This body joins a robot joint's output bearing, ring gear and outer shell, and passes 1,490 N in any direction and 7.6 N m to the robot's link. Measured back from the rear face of the front ring, six M1.6 screws, from 30°, and six M2 screws, from 0°, enter alternately, 30° apart, on a 42.5 mm circle; a 39 mm bearing ends at 3.7 mm; behind it turn a 33.4 mm planet cage and, from 4.65 mm, planets that sweep 42.4 mm; a 44.38 mm ring gear lies from 4.6 to 10.9 mm, where its 50.8 mm flange brings eight M1.6 screws, every 45° from 22.5°, and two 1.5 mm pins, at 146.25° and 326.25°, on a 46.9 mm circle; and a 53 mm shell starts at 5.6 mm, its 51.4 mm mouth narrowing to 51 mm between 9.05 and 9.6 mm, with radial M1.6 screw holes every 45° from 0° at 8 mm. The joint is IP54, must be light, and is built 1,500 times a year.

Bearing and gear must share one axis, so I turn the housing from 7075 tube, then drill, tap and nickel plate it. This alloy suits the small threads in thin walls: the M2 threads leave only 0.75 mm to the bearing seat.

A lip 0.8 mm thick separates the bearing seat from the 44.4 mm gear seat. The gear's nose stops 0.1 mm short of it, so the gear seats on its flange alone. The rear wall is 2.5 mm thick, with the M1.6 threads in its middle and 0.45 mm left on each side.

An O-ring groove 49.4 mm across lies behind the radial holes. It is open to the rear, where the gear's flange closes it, and it squeezes a 1 mm cord by 20% in the shell's bore. All threads are blind, so none opens into the gears. The front face has no O-ring, though, and water can creep along the ring's screws to the bearing, so flange sealant must fill the joint between front ring and housing. A 53 mm collar stops the shell, and a cone leads from it to the 47.6 mm neck.

The part in CadQuery (millimetres):

```python
"""Gear housing. Seat of the main bearing and of the output stage's ring gear, and spigot of the shell.

z runs to the rear from the front ring's front face, so the ring's rear face is at z = 3.5 (RING_BACK).
"""

import math
import cadquery as cq

SLIP = 0.04
EDGE = 0.2
LEAD_IN = 0.3
MOUTH = 0.15  # chamfer of tapped and reamed holes
SCREW_D = 1.6
SCREW_PITCH = 0.35
MAIN_D = 39
MAIN_W = 5
RING_BACK = 3.5
NECK_END, COLLAR_FACE = 7.5, 8.1
SHELL_FRONT = 9.1
RADIAL_Z = 11.5
MAIN_Z = 2.2
MAIN_BACK = MAIN_Z + MAIN_W
LIP_BACK = 8.0
HOUSING_BACK = 14.4
BODY_D = 53
NECK_D = 47.6
RING_HOLES, RING_HOLE_R, RING_SCREW_ANGLE = 6, 21.25, 30
MOUNT_D = 2
MOUNT_PITCH = 0.4
RING_THREAD_DEPTH, RING_HOLE_DEPTH = 3.0, 3.7
SHELL_BORE, LIP_BORE, OUT_RING_D = 51, 36.8, 44.4
CORD = 1
GROOVE_W = 1.4
GROOVE_D, GROOVE_Z = SHELL_BORE - 2 * 0.8 * CORD, HOUSING_BACK - GROOVE_W
SHELL_MOUTH_D, RAMP_ANGLE = GROOVE_D + 2 * CORD, 20  # the radial holes pass over the O-ring before the ramp squeezes it
RAMP_L = (SHELL_MOUTH_D - SHELL_BORE) / 2 / math.tan(math.radians(RAMP_ANGLE))
SPIGOT_D = SHELL_MOUTH_D - SLIP
GROOVE_LAND_D = SHELL_BORE - 0.1
RADIAL_ANGLES = [0, 45, 90, 135, 180, 270, 315]  # 45 degree pitch, with no hole at 225
RADIAL_THREAD_DEPTH, RADIAL_HOLE_DEPTH = 2.25, 2.8
STACK_R = 23.45
STACK_ANGLES = [22.5 + 45 * k for k in range(8)]
STACK_THREAD_DEPTH, STACK_HOLE_DEPTH = 4.3, 4.9
SPRING_PIN_D = 1.5
SPRING_PIN_DEPTH = 3
SPRING_PIN_ANGLES = [146.25, 326.25]
HOUSING_OUTSIDE = [(NECK_D, RING_BACK, EDGE), (NECK_D, NECK_END), (BODY_D, COLLAR_FACE, LEAD_IN), (BODY_D, SHELL_FRONT), (SPIGOT_D, SHELL_FRONT),
                   (SPIGOT_D, GROOVE_Z - RAMP_L), (GROOVE_LAND_D, GROOVE_Z), (GROOVE_D, GROOVE_Z), (GROOVE_D, HOUSING_BACK, 0.1)]
HOUSING_SEAT = [(MAIN_D, RING_BACK, LEAD_IN), (MAIN_D, MAIN_BACK), (LIP_BORE, MAIN_BACK)]
HOUSING_GEAR_SEAT = [(LIP_BORE, LIP_BACK), (OUT_RING_D, LIP_BACK), (OUT_RING_D, HOUSING_BACK, EDGE)]


def polar(r, angle):
    return r * math.cos(math.radians(angle)), r * math.sin(math.radians(angle))


def half_section(outside, inside):
    """Points (radius, z) round a turned piece, with its chamfers."""
    corners = [(cq.Vector(c[0] / 2, c[1]), c[2] if len(c) > 2 else 0) for c in outside + inside[::-1]]
    points = []
    for k, (here, size) in enumerate(corners):
        beside = [corners[k - 1][0], corners[(k + 1) % len(corners)][0]]
        points += [here + (p - here).normalized() * size for p in beside] if size else [here]
    return [(p.x, p.y) for p in points]


def turned(points):
    """The solid that a half section gives about Z."""
    return cq.Workplane("XZ").polyline(points).close().revolve(360, (0, 0, 0), (0, 1, 0))


def blind_hole(d, thread_depth, drill_d, drill_depth, point=140):
    """A tapped or reamed hole with its drilled end, from z = 0 down; its chamfer runs on above the mouth."""
    tip = drill_depth + drill_d / 2 / math.tan(math.radians(point / 2))
    points = [(0, MOUTH), (d / 2 + 2 * MOUTH, MOUTH), (d / 2, -MOUTH), (d / 2, -thread_depth)]
    if drill_d < d:
        points.append((drill_d / 2, -thread_depth))
    points += [(drill_d / 2, -drill_depth), (0, -tip)]
    return turned(points)


def holes(mouths, hole):
    """The hole at each of the mouths."""
    return mouths.eachpoint(lambda loc: hole.val().moved(loc), True)


front = cq.Workplane(cq.Plane((0, 0, RING_BACK), (1, 0, 0), (0, 0, -1)))
rear = cq.Workplane("XY", origin=(0, 0, HOUSING_BACK))

ring_screw = blind_hole(SCREW_D, RING_THREAD_DEPTH, SCREW_D - SCREW_PITCH, RING_HOLE_DEPTH)
mount_screw = blind_hole(MOUNT_D, RING_THREAD_DEPTH, MOUNT_D - MOUNT_PITCH, RING_HOLE_DEPTH)
stack_screw = blind_hole(SCREW_D, STACK_THREAD_DEPTH, SCREW_D - SCREW_PITCH, STACK_HOLE_DEPTH)
spring_pin = blind_hole(SPRING_PIN_D, SPRING_PIN_DEPTH, SPRING_PIN_D, SPRING_PIN_DEPTH + EDGE)
radial_screw = (
    blind_hole(SCREW_D, RADIAL_THREAD_DEPTH, SCREW_D - SCREW_PITCH, RADIAL_HOLE_DEPTH, 118)
    .rotate((0, 0, 0), (0, 1, 0), 90)
    .translate((SPIGOT_D / 2, 0, RADIAL_Z))
)

result = (
    turned(half_section(HOUSING_OUTSIDE, HOUSING_SEAT + HOUSING_GEAR_SEAT))
    .cut(holes(front.polarArray(RING_HOLE_R, RING_SCREW_ANGLE, 360, RING_HOLES), ring_screw))
    .cut(holes(front.polarArray(RING_HOLE_R, 0, 360, RING_HOLES), mount_screw))
    .cut(holes(rear.pushPoints([polar(STACK_R, a) for a in STACK_ANGLES]), stack_screw))
    .cut(holes(rear.pushPoints([polar(STACK_R, a) for a in SPRING_PIN_ANGLES]), spring_pin))
)
for angle in RADIAL_ANGLES:
    result = result.cut(radial_screw.rotate((0, 0, 0), (0, 0, 1), angle))
```
